Please draw the link that joins the solenoid plunger of the ROV's gripper to the tail of a jaw. There are two per gripper, so two a year.

Both ends turn on stainless pins, 3.0 mm across, whose centres are 18 mm apart. At the plunger, both links lie side by side in one slot 4.6 mm wide. At the jaw, each has its own slot, 2.6 mm wide, whose end wall is 6.3 mm from the pin's centre. The link swings 53 degrees on the plunger's pin at every grip.

It works as a toggle. The plunger pulls with up to 45 N and stops 1.5 mm short of dead centre, so one link is pressed with up to 45 x 18 / (2 x 1.5) = 270 N. It runs in pool water with no grease. Play at the pins shifts the point where the toggle stops.

Two links must share 4.6 mm, so each is 2 mm thick and 0.6 mm is left as play. The pins are stainless and run wet without grease. Phosphor bronze slides on them without seizing and stands pool water, so the eyes need no bushes.

The shape is a plain slot outline, 7 mm wide with round ends. Its 3.5 mm end radius clears the jaw slot's end wall, 6.3 mm from the pin. Across an eye, 3.95 x 2 mm of metal remains: 270 N gives 34 MPa there, and 45 MPa of bearing pressure on the pin.

The outline is laser-cut, but the eyes are drilled and reamed to 3.05 mm in one jig. That keeps the play at 0.05 mm and both links equally long, so that the two jaws shut together.

The model, in build123d:

```python
"""Toggle link."""

from build123d import *

link_length = 18
link_w = 7
link_t = 2
link_pin_d = 3
link_hole = link_pin_d + 0.05


def hole_sketch(holes, plane=Plane.XY):
    with BuildSketch(plane) as sketch:
        for u, v, d in holes:
            with Locations((u, v)):
                Circle(d / 2)
    return sketch.sketch


with BuildPart() as link:
    with BuildSketch(), Locations((link_length / 2, 0)):
        SlotCenterToCenter(link_length, link_w)
    extrude(amount=link_t)
    extrude(hole_sketch([(x, 0, link_hole) for x in (0, link_length)]), link_t, mode=Mode.SUBTRACT)

result = link.part
```
